This part is the top of a small motor's rotor and carries the propeller. Depths are below the propeller seat.
- Propeller: M2 holes on a 5 mm circle, 90 degrees apart; screws enter 2 mm.
- Shaft: seat 2.014 to 2.020 mm, tapering to 2.0 over the last 0.3 mm below the propeller seat. Its 2.8 mm collar has its top at depth 3.4.
- Steel ring: bore 17 H7, then plated 0.01 mm smaller; 18.6 mm outside; top face at depth 3.8. It must run true.
- Twelve magnets in the ring: 21 degree arcs, 16.96 mm outside, 1.25 mm thick, tops at depth 4.5, evenly spaced.
- Fixed coils below: up to depth 2.9, between radii 3.9 and 6.5 mm. They need air from above, in either direction of spin.
- Loads: 0.03 N m, 3 N of lift, 58,000 rpm, and crashes on the propeller.
- Wet grass. 20,000 a year, as light as possible.

Crashes and thin sections call for a strong light metal: aluminium 7075-T6, machined from bar and anodised. Bore and spigot are turned in one chucking, so the ring runs true to the shaft.

The hub is 2.2 mm thick, enough for the screws. Only the hub's bore is pressed on the shaft. The boss below it has a 0.35 mm wall, so it is bored to 2.1 mm and bonded, and its end stops on the collar.

The spigot is 17.02 mm, at most 0.03 mm tight in the plated ring. It continues as twelve teeth, 1 mm long, whose pockets give each magnet 0.6 degrees of play.

Four large and four small windows let air through and leave eight spokes. At 6 mm radius the torque is only 0.6 N a spoke, so crashes matter more. The windows are symmetrical for either spin. Their bevels, 30 degrees from the axis, suit a chamfer mill. The underside slopes to stay nearly 0.5 mm above the coils.

The model, in FreeCAD:

```python
"""Cap. Hub, four forked arms and rim. A large window lies between two arms, a small one in each fork."""

from math import asin, cos, degrees, radians, sin, tan
import FreeCAD as App
import Part
from FreeCAD import Vector

BELL_D = 18.6
SCREW_D = 2
PROP_PCD, PROP_ANGLE = 5, 45  # T-mount propeller, M2 on a 5 mm circle
CAP_H = 3.8
HUB_D, HUB_STEP, HUB_EDGE, HUB_BLEND, BORE_EDGE = 7.8, 0.4, 0.15, 0.2, 0.1
SPOKE_END_R, SPOKE_END_Z = 8.3, -1.25
BEVEL = 30  # rim chamfer and window bevels, from the axis
RIM_Z, LEDGE_Z = -2, -3
WINDOW_OUT_R, WINDOW_CORNER = 8.35, 0.9
ARMS = 4
WINDOWS = [(0, (4.35, 1.6, 13), (5.7, 1.9, 13)), (PROP_ANGLE, (5.85, 0.8, 36), (5.75, 0.2, 45))]
SPIGOT_H, SPIGOT_FIT, SPIGOT_EDGE = 0.7, 0.02, 0.15  # a press fit centres the flux ring, whose nickel makes it 0.01 tighter
COMB_H, POCKET_PLAY = 1, 0.6  # the spigot runs on as twelve teeth that space the magnets; play in degrees
HOLLOW_R, HOLLOW_CORNER = 8, 0.5
HUB_H, CEILING_R, CEILING_Z = 2.2, 4, -2.6  # the underside, 0.5 clear of the coils
BOSS_D, BOSS_Z = 2.8, -3.4  # stops on the shaft's collar
BOSS_BORE, BORE_LEAD = 2.1, 0.05  # the thin boss leads the seat in and is bonded; only the hub is pressed
RING_BORE = 17
POLES = 12
MAGNET_ARC, MAGNET_PHASE = 21, 22.5  # 70% of the pitch, at which the pulls of its two edges on the slots cancel
SHAFT_D = 2
SPIGOT_D = RING_BORE + SPIGOT_FIT
COMB_Z = -CAP_H - SPIGOT_H - COMB_H
RIM_EDGE_Z = SPOKE_END_Z - (BELL_D / 2 - SPOKE_END_R) / tan(radians(BEVEL))


def polar(radius, angle):
    return radius * cos(radians(angle)), radius * sin(radians(angle))


def wedge(z, centre, radius, flare):
    """A round nose on the x axis, with two flanks that flare out past the bell."""
    dx, dy = polar(radius, 90 + flare)
    x, y = centre + dx, dy
    run, rise = polar(BELL_D / 3, flare)
    start, end = Vector(x, y, z), Vector(x, -y, z)
    flanks = Part.makePolygon([start, Vector(x + run, y + rise, z), Vector(x + run, -y - rise, z), end])
    nose = Part.Arc(end, Vector(centre - radius, 0, z), start).toShape()
    return Part.Wire([*flanks.Edges, nose])


def window(centre, radius, flare):
    """The same nose and flanks, closed by an arc inside the rim."""
    dx, dy = polar(radius, 90 + flare)
    x, y = centre + dx, dy
    corner = flare + degrees(asin((radius - centre * sin(radians(flare))) / WINDOW_OUT_R))
    out_x, out_y = polar(WINDOW_OUT_R, corner)
    start, end = Vector(x, y, LEDGE_Z), Vector(x, -y, LEDGE_Z)
    out_start, out_end = Vector(out_x, out_y, LEDGE_Z), Vector(out_x, -out_y, LEDGE_Z)
    outline = Part.Wire([
        Part.LineSegment(start, out_start).toShape(),
        Part.Arc(out_start, Vector(WINDOW_OUT_R, 0, LEDGE_Z), out_end).toShape(),
        Part.LineSegment(out_end, end).toShape(),
        Part.Arc(end, Vector(centre - radius, 0, LEDGE_Z), start).toShape(),
    ])
    body = Part.Face(outline).extrude(Vector(0, 0, -LEDGE_Z))
    corners = [e for e in body.Edges
               if abs(e.tangentAt(e.FirstParameter).z) > 0.5 and e.CenterOfMass.x > centre]
    return body.makeFillet(WINDOW_CORNER, corners)


def cap_outline():
    """The turned outside, (radius, z), from the seat to the spigot's root."""
    return [(HUB_D / 2 - HUB_EDGE, 0), (HUB_D / 2, -HUB_EDGE), (HUB_D / 2, -HUB_STEP), (SPOKE_END_R, SPOKE_END_Z),
            (BELL_D / 2, RIM_EDGE_Z), (BELL_D / 2, -CAP_H), (SPIGOT_D / 2, -CAP_H)]


def turned_edge(body, r, z):
    """The full circle of radius r at height z."""
    return [e for e in body.Edges
            if len(e.Vertexes) == 1 and e.Vertexes[0].Point.distanceToPoint(Vector(r, 0, z)) < 1e-5]


def cut_around(body, tool, count, phase):
    """Cut the tool at equal steps about the axis."""
    for i in range(count):
        body = body.cut(tool.rotated(Vector(0, 0, 0), Vector(0, 0, 1), phase + i * 360 / count))
    return body


points = [(SHAFT_D / 2, -BORE_EDGE), (SHAFT_D / 2 + BORE_EDGE, 0), *cap_outline(), (SPIGOT_D / 2, COMB_Z), (HOLLOW_R, COMB_Z),
          (HOLLOW_R, CEILING_Z), (CEILING_R, -HUB_H), (BOSS_D / 2, -HUB_H), (BOSS_D / 2, BOSS_Z),
          (BOSS_BORE / 2, BOSS_Z), (BOSS_BORE / 2, -HUB_H - BORE_LEAD), (SHAFT_D / 2, -HUB_H)]
section = Part.Face(Part.makePolygon([Vector(r, 0, z) for r, z in points + points[:1]]))
cap = section.revolve(Vector(0, 0, 0), Vector(0, 0, 1), 360)
for r, z, radius in (HOLLOW_R, CEILING_Z, HOLLOW_CORNER), (BOSS_D / 2, -HUB_H, HOLLOW_CORNER), (HUB_D / 2, -HUB_STEP, HUB_BLEND):
    cap = cap.makeFillet(radius, turned_edge(cap, r, z))
cap = cap.makeChamfer(SPIGOT_EDGE, turned_edge(cap, SPIGOT_D / 2, COMB_Z))

# a pocket for each magnet
corners = [(0, 0), *(polar(BELL_D / 2, way * (MAGNET_ARC + POCKET_PLAY) / 2) for way in (-1, 1)), (0, 0)]
pocket = Part.Face(Part.makePolygon([Vector(x, y, COMB_Z) for x, y in corners])).extrude(Vector(0, 0, COMB_H))
cap = cut_around(cap, pocket, POLES, MAGNET_PHASE)

for angle, opening, (centre, radius, flare) in WINDOWS:
    cap = cut_around(cap, window(*opening), ARMS, angle)
    # One bevel from the rim's level up through the hub, as a chamfer mill cuts it
    foot = wedge(RIM_Z, centre, radius, flare)
    top = wedge(0, centre, radius - RIM_Z * tan(radians(BEVEL)), flare)
    bevel = Part.makeLoft([foot, top], True, True)
    cap = cut_around(cap, bevel, ARMS, angle)

screw = Part.makeCylinder(SCREW_D / 2, -COMB_Z, Vector(PROP_PCD / 2, 0, COMB_Z))
cap = cut_around(cap, screw, ARMS, PROP_ANGLE)

result = cap.removeSplitter()
Part.show(result)
```
